- Hand-turned mount for the 0.3 kg digger of a model excavator. Datum: the deck's top face on the turning axis, z up.
- The deck is 3 mm thick, with a 29 mm round seat and a 12.2 mm bore. Screw heads 1.8 mm high stand on it at (±21, ±34.5), and the digger sweeps over them.
- Under the deck, on the same pivot: a 0.5 mm shim with a 12.06 mm bore, then a spring washer that works at 1.5 mm height.
- Next comes a retaining cup with a socket 1.6 mm deep and 12.1 mm across, with a flat 4.95 mm from the axis. Its floor is 2.8 mm thick, and an M3 × 8 screw holds it from below. The program calls this cup the keeper; its 23 mm rim runs 0.2 mm under the deck.
- The digger's own M3 screw comes from above and needs 4 mm of thread, with the cup left in place.
- Loads: 100 N down; 30 N from the side, 5 mm above the deck; 20 N down at 45 mm from the axis.
- 25 a year.

Two screws need strong thread on one short axis, one from each side. A single 10 mm brass M3 insert does both, melted in from below against a shoulder. The lower screw uses 5.2 mm of it and leaves 4.8 mm for the digger, whose pull presses the insert against the shoulder.

The disc is PLA, printed top face down. It narrows upward from 30 to 26 to 11.8 mm, so it needs no support, and six walls make the pivot solid round the insert.

The pivot is 3 + 0.5 + 1.5 + 1.6 = 6.6 mm long, which sets the spring's working height without adjustment. A flat at its end drives the cup, so slewing can't loosen the screw.

The 26 mm thrust face stays inside the seat, but it can't keep the disc level alone. The 20 N act 45 - 13 = 32 mm outside its edge and tip it with 640 N mm, against 8 × 13 = 104 N mm from the spring. The cup's rim then meets the deck and stops the disc at 0.2 / (13 + 11.5) = 0.008 rad, half a degree, with at most 640 / 24.5 = 26 N on the rim. The 30 N from the side tip it with less, at most 30 × (5 + 3) = 240 N mm. The top stands 5 mm above the deck, so the digger clears the screw heads by 3.2 mm when level. Tipped to the stop, it sinks 0.008 × (40 - 13) = 0.2 mm at the heads, 40 mm from the axis, and still clears them by 3.0 mm.

The part in FreeCAD (millimetres):

```python
"""Swivel disc. Turntable; its thrust face is z = 0 and its pivot points down.

One long insert is melted into the pivot, up to a shoulder. The keeper's screw takes the lower half of its thread.
The upper 4.8 mm stay free for the digger's own M3 screw."""

import FreeCAD as App
import Part
from FreeCAD import Vector

LAYER = 0.2
EDGE = 0.3  # chamfer on bed edges and hole mouths
M3_HOLE = 3.4  # ISO 273 medium
FRAME_TOP = 29
BRACKET_H = 21
DECK_T = 3
DISC_D = 30
DISC_T = 3
DISC_GAP = 2
THRUST_D = 26
PIVOT_D = 11.8  # carries 12 mm DIN 988 rings
PIVOT_FLAT = 4.8  # axis to the flat that drives the keeper
KEEPER_SOCKET = 1.6
INSERT_D, INSERT_L = 4, 10  # M3 heat-set insert
WAVE_FITTED = 1.5  # 1.88 free and 21 N/mm, so it presses with 8 N, and with 12 N at the keeper's stop
SHIM_T = 0.5
DECK_UNDER = FRAME_TOP + BRACKET_H
DECK_TOP = DECK_UNDER + DECK_T
WAVE_Z = DECK_UNDER - SHIM_T - WAVE_FITTED
PIVOT_END = WAVE_Z - KEEPER_SOCKET
PIVOT_L = DECK_TOP - PIVOT_END


def rims(part, radius):
    """The circular edges of that radius."""
    return [e for e in part.Edges if isinstance(e.Curve, Part.Circle) and abs(e.Curve.Radius - radius) < 1e-4]


disc = Part.makeCylinder(DISC_D / 2, DISC_T, Vector(0, 0, DISC_GAP))
disc = disc.makeChamfer(EDGE, rims(disc, DISC_D / 2))
thrust = Part.makeCylinder(THRUST_D / 2, DISC_GAP)
pivot = Part.makeCylinder(PIVOT_D / 2, PIVOT_L, Vector(0, 0, -PIVOT_L))
disc = disc.multiFuse([thrust, pivot]).removeSplitter()
disc = disc.makeChamfer(EDGE, [min(rims(disc, PIVOT_D / 2), key=lambda e: e.CenterOfMass.z)])
disc = disc.cut(Part.makeCylinder(M3_HOLE / 2, PIVOT_L + DISC_GAP + DISC_T, Vector(0, 0, -PIVOT_L)))
disc = disc.makeChamfer(EDGE, [max(rims(disc, M3_HOLE / 2), key=lambda e: e.CenterOfMass.z)])

# Flat that drives the keeper
flat = Part.makeBox(PIVOT_D, PIVOT_D, KEEPER_SOCKET + LAYER, Vector(PIVOT_FLAT, -PIVOT_D / 2, -PIVOT_L))
disc = disc.cut(flat)

# Seat of the insert
disc = disc.cut(Part.makeCylinder(INSERT_D / 2, INSERT_L, Vector(0, 0, -PIVOT_L)))
disc = disc.makeChamfer(EDGE, [min(rims(disc, INSERT_D / 2), key=lambda e: e.CenterOfMass.z)])

result = disc
Part.show(result)
```
